A plastic syringe hub sits at the rear of a long, thin guide tube. It has to be held above a base plate while someone presses a syringe into it.

1. The hub's axis is level, 33.5 mm above the base's top face.
2. From its front end the hub is a barrel of 5.5 mm diameter, 9 mm long. Behind that is a flange of 9 mm diameter. The barrel enters from the rear and the flange stops against this part.
3. The hand pushes forward along the axis with up to 25 N.
4. The acrylic base has a groove square to that axis, 5.5 mm wide and 6 mm deep. Its round ends have their centres 16 mm apart.
5. The part is cemented into the groove and the hub is epoxied to the part.
6. No steel: a strong magnet is used at the same bench. The syringe may spill water.
7. One per set, 20 a year.

The push acts 33.5 mm above the base, so bending at the groove decides this part: 25 × 33.5 = 838 N·mm. A 5 mm acrylic plate with a tongue 16 mm wide has a section modulus of 16 × 5²/6 = 66.7 mm³. That gives 12.6 MPa, far below the strength of acrylic. It cements to the base, and a flat plate needs only laser cutting.

Above the tongue the plate widens to 24 mm, and its shoulders rest on the base and set the height. The tongue is 5.5 mm deep in a 6 mm groove, so it doesn't bottom.

The hole is 5.8 mm, which leaves 0.15 mm a side for epoxy round the barrel. The 9 mm flange keeps a land 1.6 mm wide to push on, so the hand's push doesn't rest on the epoxy. The top is a half circle of 12 mm radius about the hole, with at least 9.1 mm of material all round.

The part in build123d (millimetres):

```python
"""Hub bracket, drawn lying flat: Y points up from the base's top face, and Z forward along the hub's axis from the face that the flange stops on."""

import collections
from build123d import *

BARREL_D = 5.5
BRACKET_W, BRACKET_TONGUE = 24.0, 16.0  # carries the hub, and takes the hand's push on it
TUBE_PLAY = 0.3
Stand = collections.namedtuple("Stand", "x y height heading post")
COURSE = [
    Stand(68.6, -11.2, 33.5, 202.5, "A"),
    Stand(38.5, -28.4, 33.5, 205, "A"),
    Stand(23.5, -36.7, 33.5, 192, "A"),
    Stand(7.9, -40.6, 33.5, 177, "A"),
    Stand(-4.2, -32.3, 34.5, 136, "A"),
    Stand(-5.1, -19.7, 37.0, 76, "A"),
    Stand(0.5, -5.8, 37.0, 93, "A"),
    Stand(-6.3, 6.4, 38.5, 137, "B"),
    Stand(-19.3, 10.3, 38.5, 182, "B"),
    Stand(-29.8, 1.7, 40.5, 233, "B"),
    Stand(-32.5, -12.0, 38.5, 247, "B"),
    Stand(-40.8, -25.5, 40.5, 220, "B"),
    Stand(-54.0, -32.6, 44.0, 174, "C"),
    Stand(-67.3, -20.3, 44.0, 105, "C"),
    Stand(-62.7, 4.0, 44.0, 77, "C"),
]
SHEET = 5.0
TONGUE_H = 5.5
BARREL_SEAT = BARREL_D + TUBE_PLAY
TUBE_H = COURSE[0].height

with BuildPart() as bracket:
    with BuildSketch():
        Rectangle(BRACKET_W, TUBE_H, align=(Align.CENTER, Align.MIN))
        Rectangle(BRACKET_TONGUE, TONGUE_H, align=(Align.CENTER, Align.MAX))
        with Locations((0, TUBE_H)):
            Circle(BRACKET_W / 2)
            Circle(BARREL_SEAT / 2, mode=Mode.SUBTRACT)
    extrude(amount=SHEET)

result = bracket.part
```
